- Job: closes the front of a servo motor, carries its locating bearing and is the face by which a machine may hold it.
- Datum: flange face z = 0, rearward positive.
- Machine: IEC FF215, pilot 180 j6 reaching z = −4, four 14.5 mm holes on 215 at 45°. Nothing else may stand proud of z = 0 outside the pilot.
- Housing: aluminium, 190 mm square with its corners cut back to ±64 to let the flange bolts in, from z = 25; bore 172; M10 threads at (±84, ±54); a 6 mm dowel at (−54, 84) stands out 8 mm.
- Bearing: 110 mm outside, z = 10 to 37. In front of it a circlip turns with the shaft, z = 8 to 10, 61 mm across its ears.
- Retaining ring behind it: face at z = 39, a 109.7 mm lip that enters the seat and meets the bearing's outer ring at z = 37, M6 threads on a 125 circle at 45°, screwed from the front.
- Lip seal 68 × 8 on a 50 mm shaft, from z = −4.
- Loads: 3,760 N radial at the bearing, 204 N m; about 95 °C; IP65.
- 200 a year.

Pilot, bearing seat and housing spigot must share one axis, while the outline is square. So the part is milled from 6061-T6 plate, then turned on both sides. Aluminium grows with the housing, which keeps the spigot fit.

The flange is 25 mm thick. M10 heads sink 11 mm into it and leave 14 mm beneath. At (84, 54) their counterbores just miss the pilot, which is turned to +0.014/−0.011 mm, the limits of j6. An even ±0.014 mm would let it fall 0.003 mm under them.

The bearing seat has a 98 mm shoulder in front. It ends at z = 38.7, 0.3 mm short of the retaining ring, so the screws clamp the bearing and not the shield. That clamp is needed: at 95 °C the seat opens by about 0.09 mm.

The M6 holes lead inside, so their counterbores have room for a sealing washer. An O-ring groove in the spigot seals the housing joint. The dowel hole has 0.2 mm play, because the spigot centres and the dowel only clocks.

The model, in build123d:

```python
"""Front shield."""

import math
from build123d import *

CLEARANCE = {3: 3.4, 4: 4.5, 5: 5.5, 6: 6.6, 10: 11.0}
COUNTERBORE = {5: 10.0, 6: 11.0, 10: 17.0}
DRILL_POINT = 140
SPIGOT_PLAY = 0.1
DOWEL_PLAY = 0.2
CORD_GROOVE_W = 3.4
CORD_GROOVE_DEPTH = 2.0
FRAME = 190.0
FLANGE_T, FLANGE_R = 25.0, 3.0
LOBE, LOBE_OUT = 54.0, 84.0
SHIELD_SCREWS = [(sx * LOBE_OUT, sy * LOBE) for sx, sy in ((1, 1), (-1, 1), (-1, -1), (1, -1))]
SHIELD_DOWEL = (-LOBE, LOBE_OUT)
SHIELD_DOWEL_D, SHIELD_DOWEL_L = 6.0, 16.0
M10_SINK = 11.0
FRONT_SEAT = 172.0
SPIGOT_L = 9.0
FRONT_BEARING, FRONT_BEARING_AT = (50.0, 110.0, 27.0), 10.0  # 6310
SEAL = (50.0, 68.0, 8.0)  # DIN 3760
PILOT_D, PILOT_H = 180.0, 4.0  # j6: turned to +0.014, -0.011
FLANGE_PCD, FLANGE_HOLE = 215.0, 14.5
RETAINER_D = 140.0
RETAINER_AT = 39.0
RETAINER_PCD = 125.0
RETAINER_SCREW_AT, SEAL_WASHER_T = 6.0, 1.0
FRONT_HUB_AT = RETAINER_AT - 0.3  # short of the retainer, so that its screws clamp the outer ring
FRONT_GROOVE = FLANGE_T + 2.5
FRONT_PILOT = [(PILOT_D, -PILOT_H, 0.8), (PILOT_D, 0)]
FRONT_SPIGOT = [(FRONT_SEAT - SPIGOT_PLAY, FLANGE_T), (FRONT_SEAT - SPIGOT_PLAY, FLANGE_T + SPIGOT_L, 0.8),
                (RETAINER_D, FLANGE_T + SPIGOT_L), (RETAINER_D, FRONT_HUB_AT, 0.8)]
FRONT_BORE = [(SEAL[1], -PILOT_H, 0.8), (SEAL[1], SEAL[2] - PILOT_H), (56, SEAL[2] - PILOT_H), (56, 6.5), (98, 6.5), (98, FRONT_BEARING_AT),
              (FRONT_BEARING[1], FRONT_BEARING_AT), (FRONT_BEARING[1], FRONT_HUB_AT, 0.8)]


def polar(radius, degrees):
    return radius * math.cos(math.radians(degrees)), radius * math.sin(math.radians(degrees))


def bolt_circle(diameter, count, start=0):
    return [polar(diameter / 2, start + k * 360 / count) for k in range(count)]


def chamfered(outline):
    """A closed outline as (diameter, z), its chamfers cut."""
    points = []
    for k, (d, z, *chamfer_size) in enumerate(outline):
        if not chamfer_size:
            points.append((d, z))
            continue
        for other in (outline[k - 1], outline[(k + 1) % len(outline)]):
            share = chamfer_size[0] / math.hypot((other[0] - d) / 2, other[1] - z)
            points.append((d + (other[0] - d) * share, z + (other[1] - z) * share))
    return points


def half_section(outside, bore=None):
    """The half section between an outside and a bore, both listed from front to rear."""
    bore = bore or [(0, outside[0][1]), (0, outside[-1][1])]
    with BuildSketch(Plane.XZ) as section:
        with BuildLine():
            Polyline([(d / 2, z) for d, z in chamfered(outside + bore[::-1])], close=True)
        make_face()
    return section.sketch


def ring_section(inner, outer, z, length):
    return half_section([(outer, z), (outer, z + length)], [(inner, z), (inner, z + length)])


def cord_groove(seat, z):
    return ring_section(seat - 2 * CORD_GROOVE_DEPTH, seat + 1, z, CORD_GROOVE_W)


def point_depth(diameter):
    return diameter / 2 / math.tan(math.radians(DRILL_POINT / 2))


def dowel_depth(length):
    return length / 2 + 1.5


def clocking_hole(diameter, length):
    """Takes the free half of a dowel, with play: the spigot centres, the dowel only clocks."""
    diameter, depth = diameter + DOWEL_PLAY, dowel_depth(length)
    with BuildPart() as hole:
        revolve(half_section([(0, -depth - point_depth(diameter)), (diameter, -depth), (diameter, 0)], [(0, 0)]), Axis.Z)
    return hole.part


def on_face(points, z, way=1):
    return [Location(Plane((x, y, z), x_dir=(1, 0, 0), z_dir=(0, 0, way))) for x, y in points]


with BuildPart() as shield:
    with BuildSketch():
        RectangleRounded(FRAME, FRAME, FLANGE_R)
        Circle(RETAINER_D / 2, mode=Mode.SUBTRACT)
    extrude(amount=FLANGE_T)
    revolve(half_section(FRONT_PILOT + FRONT_SPIGOT, FRONT_BORE), Axis.Z)
    revolve(cord_groove(FRONT_SEAT, FRONT_GROOVE), Axis.Z, mode=Mode.SUBTRACT)
    with Locations(on_face(bolt_circle(FLANGE_PCD, 4, 45), 0, -1)):
        Hole(FLANGE_HOLE / 2, FLANGE_T)
    with Locations(on_face(SHIELD_SCREWS, 0, -1)):
        CounterBoreHole(CLEARANCE[10] / 2, COUNTERBORE[10] / 2, M10_SINK, FLANGE_T)
    with Locations(on_face(bolt_circle(RETAINER_PCD, 4, 45), -PILOT_H, -1)):
        CounterBoreHole(CLEARANCE[6] / 2, COUNTERBORE[6] / 2, RETAINER_SCREW_AT + SEAL_WASHER_T + PILOT_H, FRONT_HUB_AT + PILOT_H)
    with Locations(on_face([SHIELD_DOWEL], FLANGE_T)):
        add(clocking_hole(SHIELD_DOWEL_D, SHIELD_DOWEL_L), mode=Mode.SUBTRACT)

result = shield.part
```
